Background: a vacuum valve's chamber is a thin 304 tube. Its removable actuator needs a firm, sealed rim to bolt to. Take the tube's upper end as height 0.

1. The tube is 42.4 mm outside and 38.4 mm inside. The part may reach 7 mm down its outside before it meets a side branch.
2. A lid plate rests at height 4.5. Its rim is 44.7 mm in diameter, and a 38.0 mm pilot enters 3 mm below the rim.
3. A 38 × 2 mm O-ring round that pilot seals vacuum from air, squeezed 20 to 28%.
4. Four M4 screws on a 50.8 mm circle come down through a 56.8 mm cover and end 8.0 mm below the lid's resting face. Together they carry 500 N.
5. The joint to the tube is permanent, helium tight and without trapped pockets on the vacuum side.
6. Bake 150 °C; yearly need 300.

A thin tube cannot hold threads, so a thick ring goes round its end. It is turned from 304 bar to weld well to the tube.

A 42.5 mm socket, 5 mm deep, locates the tube with 0.1 mm of play. The ring's own bore is 38.4 mm, level with the tube's, and the joint is welded from inside, 4.5 mm below the top, where a torch can reach. No crevice then faces the vacuum.

On top, a step 43.2 mm wide and 1.5 mm deep takes the O-ring. The lid's rim lands on the metal outside it, so the 2 mm cord is always squeezed 25%, however hard the screws are turned.

The M4 threads run right through the 9.5 mm height and give 8 mm of engagement. They lie outside the seal, with 1.8 mm of metal between thread and step. The outside matches the cover at 56.8 mm and has a fine turned line.

CAD program (OpenSCAD, mm):

```openscad
// Top ring. z = 0 is its underside, 5 mm below the tube's upper end.

$fn = 192;

EDGE = 0.3;  // broken edges
PLAY = 0.1;  // on diameter, in spigots and weld sockets
BARREL_D = 42.4;
BARREL_BORE = 38.4;
BONNET_D = 56.8;
RING_T = 9.5;
LINE_W = 0.4;
LINE_DEEP = 0.25;
RING_SOCKET = 5;
SEAL_STEP_D = 43.2;
SEAL_STEP_DEEP = 1.5;
SCREW_CIRCLE = 50.8;
SCREWS = 4;
SCREW_D = 4;
EPS = 0.01;  // overlap of cutters past the faces they open

// A round boss or bore on the piece's axis, from z upward.
module disc(d, z, height) {
    translate([0, 0, z])
        cylinder(d = d, h = height);
}

// A sleeve or groove on the piece's axis, from z upward.
module ring(outer, inner, z, height) {
    translate([0, 0, z])
        linear_extrude(height)
            difference() {
                circle(d = outer);
                circle(d = inner);
            }
}

difference() {
    // blank with both outer rims chamfered
    hull() {
        disc(BONNET_D - 2 * EDGE, 0, RING_T);
        disc(BONNET_D, EDGE, RING_T - 2 * EDGE);
    }
    disc(BARREL_BORE, -EPS, RING_T + 2 * EPS);
    disc(BARREL_D + PLAY, -EPS, RING_SOCKET + EPS);
    disc(SEAL_STEP_D, RING_T - SEAL_STEP_DEEP, SEAL_STEP_DEEP + EPS);
    ring(BONNET_D + 1, BONNET_D - 2 * LINE_DEEP, (RING_T - LINE_W) / 2, LINE_W);  // fine line round the rim
    for (i = [0 : SCREWS - 1])
        rotate([0, 0, i * 360 / SCREWS])
            translate([SCREW_CIRCLE / 2, 0, 0])
                disc(SCREW_D, -EPS, RING_T + 2 * EPS);
}
```
